- Presses a drum head down over the edge of its shell. Each drum has two.
- Datum: the drum's axis, and the head's flat metal lip.
- The hoop surrounds a collar of 204.5 mm outside radius and stands on the lip, which runs from there to 209 mm.
- The film's outer face is 8.25 mm above the lip. The hoop sinks by up to 7.5 mm as the head is tightened, and must still stand 2 mm beyond the film.
- Six steel posts, 13 mm across at the foot, are fixed round its outside, 60 degrees apart. Each takes a 1 kN pull parallel to the drum's axis, towards the lip, at 221 mm radius. On the front hoop, a seventh post midway between two of them takes a hook that pulls 200 N.
- Outdoor use; bright finish.
- 3,000 a year.

Height comes first. To stay 2 mm beyond the film after sinking 7.5 mm, the hoop must be at least 17.75 mm high, so I take an 18 mm flat bar.

It is 4 mm thick and 410 mm inside, with 0.5 mm of play round the collar. The edges are rounded to 1 mm, which leaves a flat from 206 to 208 mm radius. Even pushed to one side, that flat stays on the lip.

The posts pull 14 mm outside the bar's centreline. Each therefore puts 7 N m of twist into the bar on either side, about 85 MPa in shear or 147 MPa equivalent. S355 steel yields at 355 and welds well.

The bar is rolled, butt-welded and sized to a true circle. The butt weld belongs midway between two of the six posts, clear of the seventh, where the twist is zero. Plating waits until the posts are on.

The part in OpenSCAD (millimetres):

```openscad
// Hoop. Round-edged flat bar, rolled and butt-welded.
//
// The origin is on the drum's axis at the hoop's mid-height, 9 mm above the head's lip.

$fn = 96;

FILM_T = 0.25;
COLLAR_R = 204.25;
COLLAR_PLAY = 0.5;
HOOP_T = 4;
HOOP_W = 18;
HOOP_EDGE_R = 1;
HOOP_R = COLLAR_R + FILM_T + COLLAR_PLAY + HOOP_T;

module bar_section() {
    offset(r = HOOP_EDGE_R)
        offset(delta = -HOOP_EDGE_R)
            square([HOOP_T, HOOP_W], center = true);
}

rotate_extrude($fn = 360)
    translate([HOOP_R - HOOP_T / 2, 0])
        bar_section();
```
